- Seals the slanted joint between the two halves of a motor's power connector.
- All sizes lie in the joint's plane: x down the slope from the rear edge, y from the centre line.
- Lower half: a rim 94.6 long and 68 wide. Its inside runs from x = 4.9 to 86.6 and y = ±30. Bosses widen it at the four screws. They are round about the screw, with 5.5 radius, so the slanted joint cuts them as ovals that reach 5.5 across and 6.8 each way along x.
- Screws: M4, at x = 32.6 and 65.7, y = ±30.2. They cross the joint at 35.5° from square, through 4.5 holes.
- Upper half: a metal edge bears on the rim's outermost 1.2 (2.4 at the front, both seen from above) and leaves 0.8 for the seal.
- Coolant splash outside, up to 135 °C.
- 3,000 needed yearly.

The screws stand on the rim itself, so the main question is on which side of them the seal runs. I take it inside all four. Water that follows a screw down its hole then stays outside the seal, and no screw needs a washer of its own.

The piece is 88.9 by 65.2, cut on a steel rule from 1 mm fluoro rubber; the 0.8 gap gives 20% squeeze. Along the sides the band is 2.6 wide, between the metal edge and the rim's inside.

At each screw a notch 6.4 long is cut from the outer edge, long enough for the slanting hole. There the band swings inward over the boss and is 3.2 wide, so it does not thin where it bends. The front is about 4 wide, since the wall is thicker there.

CAD program (CadQuery, mm):

```python
"""Hood gasket."""

import math
import cadquery as cq

GASKET_T = 1
CONNECTOR_L, CONNECTOR_W, CONNECTOR_R = 77, 68, 3
SEAM_ANGLE = 35.5
BASE_WALL = 4
BASE_FRONT_WALL = 6.5
HOOD_RIM = 1.2
HOOD_SCREWS = [(x, y) for x in (26.5, 53.5) for y in (-30.2, 30.2)]
BOSS_R = 5.5


def along_seam(x):
    return x / math.cos(math.radians(SEAM_ANGLE))


def hood_gasket_outlines():
    """Outside and window as (x down the slope, y, corner radius): the gasket passes inside the four screws."""
    edge, screw = CONNECTOR_W / 2 - HOOD_RIM - 0.2, HOOD_SCREWS[-1][1]
    wall, notch, lobe = CONNECTOR_W / 2 - BASE_WALL, screw - 2.3, screw - BOSS_R
    outside, window = [(along_seam(HOOD_RIM + 0.2), edge, CONNECTOR_R)], [(along_seam(BASE_WALL), wall, CONNECTOR_R)]
    for x in (along_seam(x) - 0.3 for x, y in HOOD_SCREWS if y > 0):
        outside += [(x - 3.2, edge, 0.5), (x - 3.2, notch, 2.3), (x + 3.2, notch, 2.3), (x + 3.2, edge, 0.5)]
        window += [(x - 6.2, wall, 0.5), (x - 6.2, lobe, 4.7), (x + 7, lobe, 4.5), (x + 7, wall, 0.5)]
    outside.append((along_seam(CONNECTOR_L - 2 * HOOD_RIM - 0.8), edge, CONNECTOR_R))
    window.append((along_seam(CONNECTOR_L - BASE_FRONT_WALL), wall, CONNECTOR_R))
    return [[(x, -y, r) for x, y, r in side] + side[::-1] for side in (outside, window)]


def rounded_plate(corners):
    points = [(x, y) for x, y, _ in corners]
    flat = cq.Sketch().polygon(points + points[:1])
    for x, y, radius in corners:
        flat = flat.reset().vertices(cq.selectors.NearestToPointSelector((x, y, 0))).fillet(radius)
    return cq.Workplane("XY").placeSketch(flat.reset()).extrude(GASKET_T)


outside, window = hood_gasket_outlines()
gasket = rounded_plate(outside).cut(rounded_plate(window))

result = gasket
```
